Design the arm that joins a robot coupling to a welding-torch clamp. Datum: robot flange centre, z up, x towards the torch.
- Coupling plate above, face z = −20, 64 mm wide, from x = −26.5 to 40. Its screws come down at x 22, −3, −19.3, y ±18.5 (M5), x −11, y 0 (M5) and x 22, y 0 (M6). 5 mm pins at x −11.15, y ±27.
- Clamp block, 70 mm high, on a face at x = 100, centred on z = −126. Six M6 screws at y ±15, and 0 and ±17.5 from that centre. 5 mm pins at (17, 27.5) and (−17, −27.5) from it.
- Keep clear of the torch's handle and cable support (x over 93, above z = −85) and its head with the trigger (below z = −162). At most 79 mm wide.
- Loads: 20 N weight and 150 N sideways at x = 122, z = −126; 50 N of cable pull at x = 114, z = −3; 50 N along x at the torch tip, z = −341.
- Must insulate; shop air to 40 °C, near an arc. 60 a year, with changes likely.

A straight slanted beam is the shortest way between the two faces, and it passes below the cable support. Head, beam and pad are one piece of ASA, which insulates and stays stiff to about 90 °C. Filament printing lets the shape change between batches. Printed on its side, the beam bends along its layers.

The beam leans 43° from the tool axis and is 68 × 27.5 mm. The tip load bends its root with 50 N × 0.308 m = 15.4 N m. With 8 mm walls the section modulus is 8,100 mm³, so the stress is 1.9 MPa. A solid beam would be only 5% stiffer. Each of the four cells has one gabled end, so that it prints without supports.

Threads in plastic would wear, so every screw meets a steel nut in a slot open to the outside. The front and rear middle slots take square nuts, because their roofs span across the layers and need the larger bearing face. Reamed pin holes locate both neighbours.

CAD program (CadQuery, mm):

```python
"""Link arm. Head, slanted beam and upright pad in one piece."""

import math
import cadquery as cq

NUT = {5: (8, 4.7), 6: (10, 5.2)}  # ISO 4032: across flats, height
SQUARE_NUT = {5: (8, 4), 6: (10, 5)}  # DIN 557, flat face up, where a slot's roof spans across the arm's layers
PIN_D, PIN_L, PIN_ROOM = 5, 10, 0.2  # ISO 2338 m6, half in each piece, in reamed H7 holes
CLEAR = {3: 3.4, 5: 5.5, 6: 6.6}  # clearance holes
SLOT_PLAY, SLOT_EXTRA, SLOT_LEAD = 0.35, 0.5, 0.3  # nut slots: across flats, in height, lead-in at the mouth
EDGE = 0.5  # broken edges of printed pieces
PLAY = 1  # the roof of the groove to the rear middle nut lies that much above the nut's bearing face
SUNK, TIP_ROOM = 0.2, 1  # countersunk heads below their face; room beyond a screw's tip
ADAPTER_H = 20
FLOOR = 5
WIDTH = 68  # of head, beam and pad
HEAD_X, HEAD_H, HEAD_R = (-33, 31), 13, (2.5, 4)
SLANT, BEAM_T, BEAM_X = 43, 27.5, 17.3  # from the tool axis; thickness; where its upper face leaves the head
BLEND_R, CROOK_R, BEAM_EDGE = 14, 2, 0.8
BEAM_WALL, CELLS, CELL_PITCH, CELL_RIB, CELL_START, CELL_VENT = 8, 4, 26.5, 2.5, 12.5, 2  # the beam is a ribbed box
SWELL, SWELL_H = [(15, 31), (21, 21), (30.5, 10.5), (25.5, 0)], 17  # (x, y) of the wavy blend under the head's front, and how far down it runs
STEP_Z, STEP_DEEP = -42, 0.4  # fine line across the beam's sides
PAD_X, PAD_T, PAD_H, PAD_R, PAD_EDGE = 100, 15, 68, 3, 1.5
HEAD_NUT_X, HEAD_NUT_PITCH, HEAD_NUT_Z = -3, 16.3, -24.2
HEAD_NUT_Y, FRONT_NUT_X, ARM_SCREW_L, HEAD_HOLE = 18.5, 22, 16, 12  # the last is the depth of the side screws' holes
KEEL_NUT_X, KEEL_NUT_Z, KEEL_SEAT, KEEL_SCREW_L = -11, -31.2, -7, 30  # a slot under the back of the head, for the coupling plate's rear middle screw
KEEL_MOUTH_X, KEEL_WAY = -16.5, (10, 8)  # that slot's mouth; width and depth of the groove that leads to it
PAD_NUT_X, PAD_NUT_PITCH = 93.4, 17.5
PAD_NUT_Y = 15
HEAD_PIN_Y, PAD_PIN_Y, PAD_PIN_Z = 27, 17, 27.5
GRIP_Z = -126
CRADLE_H = 70
CRADLE_FLOOR = 3.5
CRADLE_SCREW_L = 16
THREE, SIDES = (1, 0, -1), (-1, 1)
HEAD_MOUTHS = [(HEAD_NUT_X + k * HEAD_NUT_PITCH, side * WIDTH / 2) for side in SIDES for k in THREE]
HEAD_SCREWS = [(x, side * HEAD_NUT_Y) for side in SIDES for x in (FRONT_NUT_X, HEAD_NUT_X, HEAD_NUT_X - HEAD_NUT_PITCH)]
PAD_SCREWS = [(side * PAD_NUT_Y, k * PAD_NUT_PITCH) for side in SIDES for k in THREE]
HEAD_PINS = [(HEAD_NUT_X - HEAD_NUT_PITCH / 2, side * HEAD_PIN_Y) for side in SIDES]
PAD_PINS = [(side * PAD_PIN_Y, side * PAD_PIN_Z) for side in SIDES]
PIN_DEEP = PIN_L / 2 + PIN_ROOM
FRONT_NUT = cq.Plane((FRONT_NUT_X, 0, HEAD_NUT_Z), (1, 0, 0), (0, 0, -1))
KEEL_NUT = cq.Plane((KEEL_NUT_X, 0, KEEL_NUT_Z), (-1, 0, 0), (0, 0, -1))
HEAD_NUTS = [cq.Plane((*seat, HEAD_NUT_Z), cq.Vector(*mouth) - cq.Vector(*seat), (0, 0, -1)) for seat, mouth in zip(HEAD_SCREWS, HEAD_MOUTHS)]
PAD_NUTS = [cq.Plane((PAD_NUT_X, y, GRIP_Z + z), (0, y, 0), (-1, 0, 0)) for y, z in PAD_SCREWS]


def outline(points):
    """A face through the corners; a third number rounds that corner."""
    sketch = cq.Sketch().face(cq.Wire.makePolygon([cq.Vector(p[0], p[1], 0) for p in points], close=True))
    for x, y, radius in (p for p in points if len(p) == 3):
        sketch = sketch.vertices(cq.selectors.NearestToPointSelector((x, y, 0))).fillet(radius).reset()
    return sketch


def turned(points):
    """A half section (radius, z), turned about z."""
    return cq.Workplane("XZ").polyline(points).close().revolve(360, (0, 0, 0), (0, 1, 0))


def nut_slot(seat, thread, mouth, square=False):
    """A hexagonal or square seat, open along x to a face that far away."""
    nut = (SQUARE_NUT if square else NUT)[thread]
    flats, height = nut[0] + SLOT_PLAY, nut[1] + SLOT_EXTRA
    if square:
        slot = cq.Workplane().rect(flats, flats).extrude(height)
    else:
        slot = cq.Workplane().polygon(6, flats / math.cos(math.radians(30))).extrude(height)
    way = cq.Workplane().box(mouth + 4, flats, height, centered=(False, True, False))
    lead = (
        cq.Workplane("YZ", origin=(mouth - SLOT_LEAD, 0, height / 2))
        .rect(flats, height)
        .workplane(offset=2 * SLOT_LEAD)
        .rect(flats + 4 * SLOT_LEAD, height + 4 * SLOT_LEAD)
        .loft()
    )
    return slot.union(way).union(lead).val().moved(seat.location)


def pin_holes(face, spots):
    """Reamed holes for the dowel pins, each with its lead-in."""
    hole = turned([(0, 0), (PIN_D / 2 + SLOT_LEAD, 0), (PIN_D / 2, -SLOT_LEAD), (PIN_D / 2, -PIN_DEEP), (0, -PIN_DEEP)]).val()
    return [hole.moved(face.location * cq.Location(cq.Vector(*spot))) for spot in spots]


top, under, back, half = -ADAPTER_H, -ADAPTER_H - HEAD_H, PAD_X - PAD_T, WIDTH / 2
run = math.tan(math.radians(SLANT))
lower_x = BEAM_X - BEAM_T / math.cos(math.radians(SLANT))
pad_top, pad_foot = GRIP_Z + CRADLE_H / 2, GRIP_Z + CRADLE_H / 2 - PAD_H
head_face = cq.Plane((0, 0, top), (1, 0, 0), (0, 0, 1))
pad_face = cq.Plane((PAD_X, 0, GRIP_Z), (0, 1, 0), (1, 0, 0))
beam, room = cq.Plane(((BEAM_X + lower_x) / 2, 0, under), (-1, 0, -run), (run, 0, -1)), BEAM_T / 2 - BEAM_WALL

profile = outline([(HEAD_X[0], top), (HEAD_X[1], top), (HEAD_X[1], under), (BEAM_X, under, CROOK_R), (back, under - (back - BEAM_X) / run, CROOK_R),
                   (back, pad_top), (PAD_X, pad_top), (PAD_X, pad_foot), (back, pad_foot), (back, under - (back - lower_x) / run, 2 * BLEND_R),
                   (lower_x, under, BLEND_R), (HEAD_X[0], under)])
arm = cq.Workplane("XZ", origin=(0, half, 0)).placeSketch(profile).extrude(WIDTH)
for x, radius in zip(HEAD_X, HEAD_R):
    arm = arm.edges("|Z").filter(lambda e: abs(e.Center().x - x) < EDGE).fillet(radius)
arm = arm.edges("|X").filter(lambda e: e.Center().x > back).fillet(PAD_R)
arm = arm.faces(">X").edges().chamfer(PAD_EDGE)
arm = arm.faces(">Z").edges().chamfer(EDGE)
arm = arm.faces("|Y").edges("%LINE").filter(lambda e: e.Length() > WIDTH).chamfer(BEAM_EDGE)  # the beam's long edges

wave = [*SWELL, *[(x, -y) for x, y in SWELL[-2::-1]]]
run_out = [(BEAM_X + SWELL_H * run - 3 + (x - SWELL[0][0]) / 6, y) for x, y in wave]
sections = [
    cq.Workplane(origin=(0, 0, z)).spline(points).lineTo(0, points[-1][1]).lineTo(0, points[0][1]).close().val()
    for z, points in ((under + 1, wave), (under - SWELL_H, run_out))
]
arm = arm.union(cq.Workplane(obj=cq.Solid.makeLoft(sections)))  # the wavy blend

for k in range(CELLS):  # cells, gabled so that they print without supports
    cell = (
        cq.Workplane(beam)
        .workplane(offset=CELL_START + k * CELL_PITCH)
        .polyline([(-room, BEAM_WALL - half), (room, BEAM_WALL - half), (room, half - BEAM_WALL - room), (0, half - BEAM_WALL), (-room, half - BEAM_WALL - room)])
        .close()
        .extrude(CELL_PITCH - CELL_RIB)
    )
    arm = arm.cut(cell)
first = beam.origin + beam.zDir * (CELL_START + CELL_RIB)  # a vent runs through the ribs and up to the head's face
arm = arm.cut(cq.Solid.makeCylinder(CELL_VENT / 2, (CELLS - 1) * CELL_PITCH, first, beam.zDir))
arm = arm.cut(cq.Solid.makeCylinder(CELL_VENT / 2, -first.z, first, cq.Vector(0, 0, 1)))

for side in SIDES:  # the fine line across each side
    arm = arm.cut(cq.Workplane("YZ", origin=(-WIDTH, side * half, STEP_Z)).polygon(4, 2 * STEP_DEEP).extrude(2 * WIDTH))

head, pad = cq.Workplane(head_face), cq.Workplane(pad_face)
arm = arm.copyWorkplane(head).pushPoints(HEAD_SCREWS).hole(CLEAR[5], HEAD_HOLE)
arm = arm.copyWorkplane(head).pushPoints([(FRONT_NUT_X, 0)]).hole(CLEAR[6], ARM_SCREW_L + SUNK - FLOOR + TIP_ROOM)
arm = arm.copyWorkplane(head).pushPoints([(KEEL_NUT_X, 0)]).hole(CLEAR[5], KEEL_SCREW_L + SUNK - ADAPTER_H - KEEL_SEAT + TIP_ROOM)
arm = arm.copyWorkplane(pad).pushPoints(PAD_SCREWS).hole(CLEAR[6], CRADLE_SCREW_L - CRADLE_FLOOR + TIP_ROOM)
for hole in pin_holes(head_face, HEAD_PINS) + pin_holes(pad_face, PAD_PINS):
    arm = arm.cut(hole)

for seat in HEAD_NUTS:
    arm = arm.cut(nut_slot(seat, 5, WIDTH / 3 if seat.xDir.x else half - HEAD_NUT_Y))
for seat in PAD_NUTS:
    arm = arm.cut(nut_slot(seat, 6, half - PAD_NUT_Y))
arm = arm.cut(nut_slot(FRONT_NUT, 6, HEAD_X[1] - FRONT_NUT_X, square=True))

keel_way = (  # the keel nut's way in, flared so that it prints without supports
    cq.Workplane("YZ", origin=(KEEL_MOUTH_X, 0, KEEL_NUT_Z + PLAY))
    .polyline([(-KEEL_WAY[0] / 2, 0), (KEEL_WAY[0] / 2, 0), (KEEL_WAY[0] / 2 + KEEL_WAY[1], -KEEL_WAY[1]), (-KEEL_WAY[0] / 2 - KEEL_WAY[1], -KEEL_WAY[1])])
    .close()
    .extrude(HEAD_X[0] - KEEL_MOUTH_X)
)
arm = arm.cut(keel_way)
arm = arm.cut(nut_slot(KEEL_NUT, 5, KEEL_NUT_X - KEEL_MOUTH_X, square=True))

result = arm
```
